Design the pipe in which refrigerant boils, at about -55 °C and 90 W, to cool a stainless tray 296 mm square outside, with corners of 20 mm radius and a wall 28 mm high; positions are from the tray's centre and the top of its floor. Liquid arrives 30 mm to the left and 290 mm to the rear, 49 mm below the floor, through an upright spigot of 6.3 mm that enters the pipe, and vapour leaves 152 mm to the right and 290 mm to the rear into an upright socket of 8.1 mm bore whose bottom lies 65 mm below the floor. Insulation leaves 8.5 mm free outside the wall, with ways out to the rear at the left and right sides, and the yearly need is 300.

Socket and spigot ask for a pipe of 8 mm outside and 6.4 mm bore, so I take copper with a 0.8 mm wall. It bends easily, conducts well, and can be soldered to the tray and brazed at its ends.

The pipe comes up from the feed, runs forward along the left side and goes round the tray at 5 mm above the floor. It climbs across the rear and goes round again at 17 mm. Left, front and right are cooled twice and the rear once; a second rear pass would get in the way of the tails. Vapour leaves from the upper turn.

All nine bends have a centre-line radius of 24 mm: the tray's 20 plus half the pipe. One bending die makes them all, and the pipe stays within 0.1 mm of the wall for solder to fill. It stands 8.05 mm out from the wall, inside the room given.

The whole coil is one piece about 2.6 m long, so no joint is buried beside the tray.

CAD program (CadQuery, mm):

```python
"""Evaporator. The tray's centre is at x = y = 0 and the top of its floor at z = 285; x runs to the right, y to the rear."""

import cadquery as cq

TRAY = 296
TRAY_R = 20
PIPE, PIPE_WALL, COIL_Z, TAIL_Y = 8, 0.8, (290, 302), 290
COIL_X, COIL_R = TRAY / 2 + PIPE / 2 + 0.05, TRAY_R + PIPE / 2
CAPILLARY_TURNS = 12
CAPILLARY_PITCH = 2.5
DRIER_X = -60
SUCTION_TOP = 230
SOCKET = 10
FEED_X, FEED_Z = DRIER_X + CAPILLARY_TURNS * CAPILLARY_PITCH, 236
COIL = [(FEED_X, TAIL_Y, FEED_Z), (FEED_X, TAIL_Y, COIL_Z[0]), (-COIL_X, TAIL_Y, COIL_Z[0]),
        *[(i * COIL_X, j * COIL_X, COIL_Z[0]) for i, j in ((-1, -1), (1, -1), (1, 1))],
        *[(i * COIL_X, j * COIL_X, COIL_Z[1]) for i, j in ((-1, 1), (-1, -1), (1, -1))],
        (COIL_X, TAIL_Y, COIL_Z[1]), (COIL_X, TAIL_Y, SUCTION_TOP - SOCKET)]
bore = PIPE - 2 * PIPE_WALL

path = cq.Wire.makePolygon(COIL).fillet(COIL_R)

result = (
    cq.Workplane("XY", origin=COIL[0])
    .circle(PIPE / 2)
    .circle(bore / 2)
    .sweep(cq.Workplane(obj=path))
)
```
